Through this crank a servo's link swings the steering yoke of a table tennis launcher by 14 degrees each way. It sits on a knurled brass spindle, 7.4 mm in diameter, whose neck is 4 mm long. Taking the neck's lower end as zero, a bearing flange lies 0.2 mm below, and the underside of the steel link runs 16 mm above. The link is 1.5 mm thick, and its eye turns on a 2.5 mm steel pin, 6 mm long under its head, 16 mm from the spindle's axis. The torque is 1 N m lasting, and 3.1 N m if the yoke is blocked and the servo stalls. It is indoors and gets no grease. Quantity: 2,000 a year.

The link runs well above the spindle's neck, so the crank is a hub and a web with a post at its end. I mould it in acetal, which grips a knurl well and lets the steel link slide on it dry.

The hub is 12 mm high and 14 mm wide round a 7.3 mm bore, which is pressed over the 7.4 mm knurl. A web of the same height, 6 mm wide, joins it to the post. The web is solid, and long packing in the mould keeps it free of voids. The post rises 3.9 mm above the web and ends 0.1 mm under the link. Its top takes the pin in a hole 10 mm deep, and its foot is cored from below, to 1.5 mm short of that hole, so that it does not sink.

The stall sets these heights. A flat arm, only as thick as a 4 mm neck is long, would be weak beside the post. At 1 N m the link pulls with 62 N, about 12.8 mm above such an arm, which would give 27 MPa in the post's foot. The same pull would twist the arm, 8.5 by 4 mm there, with 27 MPa of shear. Acetal yields at about 65 MPa in tension but 37 MPa in shear, so the arm would give way at about 1.4 N m. A stall at 3.1 N m would give about 83 MPa in the foot and 84 MPa of shear in the arm, and would press the bore's ends on the short neck with about 150 MPa. A 6 mm pin, with only 4.3 mm of its length in the post, would press the mouth of its hole with about 94 MPa. All four are more than acetal bears, and releasing a blocked yoke would come too late, as the arm would yield before the servo stalls.

The taller crank needs two neighbours to suit. I ask the spindle's designer for a neck 12 mm long in place of 4, and the link's designer for a pin 10 mm long in place of 6. A stall then gives about 42 MPa in the web, from bending and twist together, 34 MPa in the post, 14 MPa on the neck and 43 MPa at the mouth of the pin's hole. Acetal bears all four, and the link still clears the hub by 4 mm. With the short neck or the short pin, a stall would still overload the bore or the pin's hole.

The model, in CadQuery:

```python
"""Pan crank. The spindle's axis is the z axis, and the lower end of its neck lies at z = 61.2."""

import math
import cadquery as cq

DRAFT = 1
BEARING_HIGH = 60
SPINDLE_NECK = 7.4
END_PLAY = 0.2
CRANK_LOW, CRANK_T = BEARING_HIGH + 1 + END_PLAY, 12  # as high as the neck asked of the spindle, to bear a stall
CAM_T = 5
SERVO_COLLAR = 11.6
HORN_LOW = SERVO_COLLAR + 0.5
PAN_SERVO_Z = 60
CRANK_R = 16
LINK_PIN = 2.5
LINK_Z = PAN_SERVO_Z + HORN_LOW + CAM_T


def pin(x, d, root, tip):
    """Round boss or hole along z, d across at its tip and wider toward the root by the draft."""
    high = tip - root
    root_r = d / 2 + high * math.tan(math.radians(DRAFT))
    return cq.Workplane("XY", origin=(x, 0, root)).circle(root_r).extrude(high, taper=DRAFT)


hub = pin(0, 14, CRANK_LOW, CRANK_LOW + CRANK_T)
web = (  # 6 wide at half its height
    cq.Workplane("XY", origin=(CRANK_R / 2, 0, CRANK_LOW))
    .rect(CRANK_R, 6.2)
    .extrude(CRANK_T, taper=DRAFT)
)
boss = pin(CRANK_R, 6.4, CRANK_LOW, LINK_Z)

neck_hole = cq.Workplane("XY", origin=(0, 0, CRANK_LOW)).circle((SPINDLE_NECK - 0.1) / 2).extrude(CRANK_T)
link_hole = cq.Workplane("XY", origin=(CRANK_R, 0, LINK_Z - 10)).circle(LINK_PIN / 2).extrude(10)  # for a pin 10 long
low_hole = pin(CRANK_R, 3, CRANK_LOW, LINK_Z - 11.5)

result = hub.union(web).union(boss).cut(neck_hole).cut(link_hole).cut(low_hole)
```
